A vehicle reads 40 mm square codes on the floor with a downward camera. This part hangs the camera and its ring light under an equipment tray. Datum: the lens's front, on its axis; rearward, sideways and up positive.

- Tray underside 108 mm up, with 3.4 mm holes at 37 rearward, ±10 sideways, screwed from above.
- Camera: 90 g, lens 20 mm in diameter, body 29 mm square from 18 to 58 mm up. Its rear face has M3 threads 40 mm up, ±10 sideways.
- Ring light board below the lens: 34 mm wide, an 18 mm hole on the axis, M3 fixings at 21 forward, ±11 sideways.
- Gearboxes stand 20 mm to each side.
- Motors start 65 mm behind the axis.
- The floor lies 100 mm below the lens.
- The picture must stay steady while driving.
- 100 a year, indoors.

Two gearboxes leave 40 mm of width, so the bracket is a 36 mm strip with 2 mm free on each side. It is laser-cut from 3 mm S235, bent to a Z and zinc plated.

The upper flange screws to the tray, the upright carries the camera on its front face, and the lower flange lies 1 mm below the lens. That flange holds the ring light and has a 14 mm hole for the view.

At 3 mm, the M3 threads for tray and ring light get a full diameter in the sheet, so no nuts are needed. The camera's own screws pass through 3.4 mm holes.

Thickness also keeps the picture still. About 0.25 kg, shaken at 1 g on a 70 mm arm, bends the upright by 2.45 x 70³/(3 x 210,000 x 81) = 0.02 mm. The upper flange bends too, over the 21 mm from its screws to the upright, which makes it 0.03 mm at the camera. With the tray taken as rigid, the two tilt the camera by 2.45 x 70 x (70/2 + 21)/(210,000 x 81) = 0.00056 rad. On the floor, 138 mm below the load, the picture shifts by 0.03 + 138 x 0.00056 = 0.11 mm, which is little against a 40 mm code.

The model, in build123d:

```python
"""Camera bracket. Hangs the floor camera and its ring light between the gearboxes. Origin: on the lens axis, in the lower flange's underside, 4 mm below the lens's front; x is rearward and z up. Heights named _Z count from the floor."""

from build123d import *

SHEET_T = 3
BRIDGE_T = 6
BRIDGE_Z = 147
BRIDGE_TOP = BRIDGE_Z + BRIDGE_T
TRAY_SPACER = 55
CAMERA_SIZE, LENS_Z, CAMERA_BRACKET_WIDTH, CAMERA_BOLTS, HANGER_BOLT_X = 29, 100, 36, 20, 37
RING_BOLT = (-21, 11)
TRAY_Z = BRIDGE_TOP + TRAY_SPACER
RING_SEAT_Z = LENS_Z - SHEET_T - 1
CLEAR = {3: 3.4, 4: 4.5, 5: 5.5, 6: 6.6, 8: 9}
QUARTERS = ((1, 1), (-1, 1), (-1, -1), (1, -1))


def grid(pitch, at=(0, 0)):
    """The corners of a hole pattern; a pitch of 0 leaves a pair."""
    return list(dict.fromkeys((at[0] + sx * pitch[0] / 2, at[1] + sy * pitch[1] / 2) for sx, sy in QUARTERS))


def folded(points, t, radius):
    """Section of a bent strip, t thick about the line through points; radius is the inner one."""
    with BuildSketch(mode=Mode.PRIVATE) as section:
        with BuildLine():
            FilletPolyline(*points, radius=radius + t / 2)
        trace(line_width=t)
    return section.sketch


HANGER_BOLTS = grid((0, CAMERA_BOLTS), (HANGER_BOLT_X, 0))
CAMERA_SCREW_Z, LENS_HOLE_D = LENS_Z + 40, 14
RING_BOLTS = grid((0, 2 * RING_BOLT[1]), (RING_BOLT[0], 0))

t, x, top = SHEET_T, CAMERA_SIZE / 2 + SHEET_T / 2, TRAY_Z - RING_SEAT_Z
with BuildPart() as bracket:
    extrude(Plane.XZ * folded([(RING_BOLT[0] - 8, t / 2), (x, t / 2), (x, top - t / 2), (HANGER_BOLT_X + 9, top - t / 2)], t, t), CAMERA_BRACKET_WIDTH / 2, both=True)
    Hole(LENS_HOLE_D / 2, t)
    with Locations(*RING_BOLTS):
        Hole(3 / 2, t)
    with Locations(*[(px, py, top) for px, py in HANGER_BOLTS]):
        Hole(3 / 2, t)
    with Locations(Plane.YZ.offset(x)):
        with Locations(*grid((CAMERA_BOLTS, 0), (0, CAMERA_SCREW_Z - RING_SEAT_Z))):
            Hole(CLEAR[3] / 2, t)

result = bracket.part
```
